Each lead of an outdoor antenna ends in a coaxial jack, and this part is its outer cover and handle. Sizes count from the jack's front face toward the cable. The jack's body has a knurled flange of 25.56 mm diameter from 13 to 24 mm, and an 8 mm solder cup that ends at 33 mm. In front, a plug's 22 mm nut turns on an M20 thread between 2 and 11 mm. It is tightened to 5 Nm while the fitter holds this part in soft-jawed pliers. A 6.5 mm cable leaves at the rear, where heat-shrink tube that closes from 12 to 4 mm must seal against rain. Nickel is ruled out near the contacts. 40,000 are made a year.

The shell has to pass 5 Nm from the pliers to the body, which is about 390 N at the flange's radius. The flange is pressed into a 25.5 mm seat, 0.06 mm tight, and its knurl bites. A 24 mm bore behind the seat forms the stop. Whether the fit holds 5 Nm is to be tested.

Brass C360 turns quickly from bar and takes silver plating without nickel.

The mouth is bored to 26 mm, 0.3 mm clear of the corners of the plug's hexagon nut, which measure 25.4 mm across. It starts 1.5 mm behind the jack's face, so the plug meets the jack first.

The rear part is 31 mm across for some 21 mm of length, a full grip for pliers, with a 3.5 mm wall that they won't crush. A rounded bead runs round the front.

The tail has a 6.6 mm bore for the cable. Outside it is 9.5 mm across and 7 mm long, within the range of the shrink tube, which grips both tail and jacket.

The part in CadQuery (millimetres):

```python
"""Connector shell."""

import cadquery as cq

JACKET_D = 6.5
SHELL_D, WAIST_D, NOSE_D, TAIL_D = 31, 28, 27.6, 9.5
SHELL_FRONT, BEAD_Z, BEAD_R, WAIST_END, SHELL_BACK, TAIL_END = 1.5, (7.5, 14.5), 4.7, 32, 57, 64
MOUTH_D, SEAT_D, HOLLOW_D, HOLLOW_END = 26, 25.5, 24, 54  # the mouth clears a plug's 22 mm nut
TAIL_BORE = JACKET_D + 0.1
FLANGE_Z = (13, 24)
SHELL_OUT = [(NOSE_D / 2 - 0.3, SHELL_FRONT), (NOSE_D / 2, SHELL_FRONT + 0.3), (NOSE_D / 2, BEAD_Z[0]), (WAIST_D / 2, BEAD_Z[1], BEAD_R),
             (WAIST_D / 2, WAIST_END), (SHELL_D / 2, WAIST_END + 3), (SHELL_D / 2, SHELL_BACK - 1), (SHELL_D / 2 - 1, SHELL_BACK),
             (TAIL_D / 2, SHELL_BACK), (TAIL_D / 2, TAIL_END - 0.5), (TAIL_D / 2 - 0.5, TAIL_END)]
SHELL_IN = [(MOUTH_D / 2, SHELL_FRONT), (MOUTH_D / 2, FLANGE_Z[0] - 1), (SEAT_D / 2, FLANGE_Z[0]), (SEAT_D / 2, FLANGE_Z[1]),
            (HOLLOW_D / 2, FLANGE_Z[1]), (HOLLOW_D / 2, HOLLOW_END), (TAIL_BORE / 2, HOLLOW_END), (TAIL_BORE / 2, TAIL_END)]

points = SHELL_OUT + SHELL_IN[::-1]
profile = cq.Workplane("XZ").moveTo(*points[0])
for p in points[1:]:
    if len(p) == 3:
        profile = profile.radiusArc(p[:2], -p[2])
    else:
        profile = profile.lineTo(*p)

result = profile.close().revolve(360, (0, 0), (0, 1))
```
